This part fixes the arm of a car door check to the body pillar, and 200,000 are needed a year. Measured from the arm's pivot axis, which lies 16 mm out from the pillar face, an M8 bolt stands 19.5 mm to one side in the arm's mid-plane, and a slot in the pillar, 12 mm long and 6.5 mm high with 12 mm free behind, is centred 13.5 mm to the other side and 8.6 mm off that plane; the arm's eye has a radius of 10.2 mm, is 4.8 mm thick with 1 mm rounded edges, needs 0.2 mm of play on each face, and turns on a rivet with a 7.5 mm shank and a 0.25 mm radius under its shoulder. The arm pulls with up to 5 kN, 44 degrees from the pillar's normal and leaning toward the slot, in road salt, and the shop bends strong strip no tighter inside than 0.8 times its thickness across the grain or 1.3 times along it.

One bolt can't stop the bracket turning, so a 6 mm wide tang enters the pillar's slot and reaches 9.7 mm deep. A single ear carries the rivet, 2.6 mm from the arm's mid-plane.

I use 4 mm boron steel 27MnB5, stamped and bent soft in a progressive die and hardened right through to 46 HRC, then blasted clean and coated with zinc flake. Pickling and electroplating would put hydrogen into steel this hard, and it could crack under load. The foot leaves 1.8 mm under the eye. The ear bends across the grain at 3.2 mm inside, because 5.2 mm would run into the eye's edge. The tang bends along the grain, so it has the 5.2 mm.

The ear's bend ends in a round notch of 2.6 mm radius. Beside it the neck to the bolt is 10.3 mm wide, the weakest place. I estimate that it folds near 6.7 kN in the given direction, but near 4.6 kN if pulled square to the pillar; both are to be tested. The rivet hole is countersunk to 8 mm for the radius under the shoulder.

The part in OpenSCAD (millimetres):

```openscad
// Bracket. The pillar face is z = 0; the pivot runs along y over the origin.

$fn = 96;
eps = 0.01;

EYE_T = 4.8;
BRACKET_T = 4;
BRACKET_BEND = 3.2;
FOOT_GAP = 12;
FOOT_R = 9.5;
NOTCH_R = 2.6;  // the ear's bend runs out in a round notch under the bolt eye
NOTCH_DEPTH = 0.2;
FOOT_TAPER = 8;  // the far edge widens the neck by what the bend radius takes from it
FOOT_HOLE = 9;  // ISO 273 clearance hole for the M8 pillar bolt
FOOT_HOLE_UP = 19.5;
EAR_R = 8.5;
EAR_TOP = 5;
EAR_BLEND = 2;
TANG_W = 6;  // enters the pillar and stops the bracket turning
TANG_L = 4.5;
TANG_R = 2;
TANG_ROOT = -9;
TANG_BEND = 5.2;  // its bend lies along the grain, so it is wide and starts clear of a round relief
RELIEF_AT = -5;
RELIEF_R = 2;
EAR_HOLE = 7.5;
SHANK_ROOT = 0.25;
END_PLAY = 0.4;
EAR_FACE = (EYE_T + END_PLAY) / 2;
BEND_W = EAR_R + EAR_TOP + NOTCH_R;
BEND_MID = BEND_W / 2 - EAR_R;
EAR_L = FOOT_GAP - BRACKET_BEND;
EAR_ROOT = EAR_FACE - BRACKET_BEND;
FOOT_FAR = FOOT_R / cos(FOOT_TAPER) + (FOOT_HOLE_UP - EAR_TOP) * tan(FOOT_TAPER);
TANG_MID = TANG_W / 2 - FOOT_FAR;
NOTCH_AT = [EAR_TOP + NOTCH_R, EAR_ROOT - NOTCH_DEPTH + NOTCH_R];

// Sheet that leaves the x axis toward +y, bends up square and runs on as the flat outline given as child.
module bent_leg(width, t, radius) {
    outer = t + radius;
    step = 360 / $fn;
    rotate([90, 0, 90])
        linear_extrude(width, center = true)
            polygon(concat(
                [[-eps, 0]],
                [for (a = [0:step:90]) [outer * sin(a), outer - outer * cos(a)]],
                [[outer, outer + eps], [radius, outer + eps]],
                [for (a = [90:-step:0]) [radius * sin(a), outer - radius * cos(a)]],
                [[-eps, t]]
            ));
    translate([0, outer, outer])
        rotate([90, 0, 0])
            linear_extrude(t)
                children();
}

module tongue(width, length, corner) {
    hull() {
        translate([-width / 2, 0])
            square([width, length - corner]);
        for (side = [-1, 1])
            translate([side * (width / 2 - corner), length - corner])
                circle(corner);
    }
}

module ear_flat() {
    offset(r = -EAR_BLEND) offset(delta = EAR_BLEND) {
        translate([-BEND_W / 2, 0])
            square([EAR_R + EAR_TOP, EAR_L]);
        translate([-BEND_MID, EAR_L])
            circle(EAR_R);
    }
}

// It carries the whole root of the ear; the neck leads from there to the bolt eye.
module foot_flat() {
    tangent = [FOOT_HOLE_UP + FOOT_R * sin(FOOT_TAPER), -FOOT_R * cos(FOOT_TAPER)];
    relief = [RELIEF_AT, TANG_W - FOOT_FAR];
    linear_extrude(BRACKET_T)
        difference() {
            union() {
                // root of the ear and the tang, with the round relief between them
                offset(r = -RELIEF_R) offset(delta = RELIEF_R)
                    polygon([
                        [NOTCH_AT[0], EAR_ROOT], [-EAR_R, EAR_ROOT], relief,
                        [TANG_ROOT, TANG_W - FOOT_FAR], [TANG_ROOT, -FOOT_FAR],
                        [EAR_TOP, -FOOT_FAR], tangent
                    ]);
                // neck
                polygon([
                    [FOOT_HOLE_UP, 0], NOTCH_AT, [NOTCH_AT[0], EAR_ROOT],
                    [EAR_TOP, -FOOT_FAR], tangent
                ]);
                // bolt eye
                translate([FOOT_HOLE_UP, 0])
                    circle(FOOT_R);
            }
            translate([FOOT_HOLE_UP, 0])
                circle(d = FOOT_HOLE);
        }
}

module neck_notch() {
    translate([0, 0, -eps])
        linear_extrude(BRACKET_T + BRACKET_BEND + 3 * eps) {
            translate(NOTCH_AT)
                circle(NOTCH_R);
            translate([EAR_TOP, NOTCH_AT[1]])
                square([NOTCH_R + eps, 2 * NOTCH_R]);
        }
}

module ear_hole() {
    translate([0, EAR_FACE, FOOT_GAP + BRACKET_T])
        rotate([-90, 0, 0])
            translate([0, 0, -eps]) {
                cylinder(d = EAR_HOLE, h = BRACKET_T + 2 * eps);
                // room for the radius under the rivet's shoulder
                cylinder(
                    r1 = EAR_HOLE / 2 + SHANK_ROOT + eps,
                    r2 = EAR_HOLE / 2,
                    h = SHANK_ROOT + eps
                );
            }
}

module ear() {
    translate([BEND_MID, EAR_ROOT, 0])
        bent_leg(BEND_W, BRACKET_T, BRACKET_BEND)
            ear_flat();
}

module tang() {
    translate([TANG_ROOT, TANG_MID, BRACKET_T])
        rotate([0, 180, 90])
            bent_leg(TANG_W, BRACKET_T, TANG_BEND)
                tongue(TANG_W, TANG_L, TANG_R);
}

module bracket() {
    difference() {
        union() {
            foot_flat();
            ear();
        }
        neck_notch();
        ear_hole();
    }
    tang();
}

bracket();
```
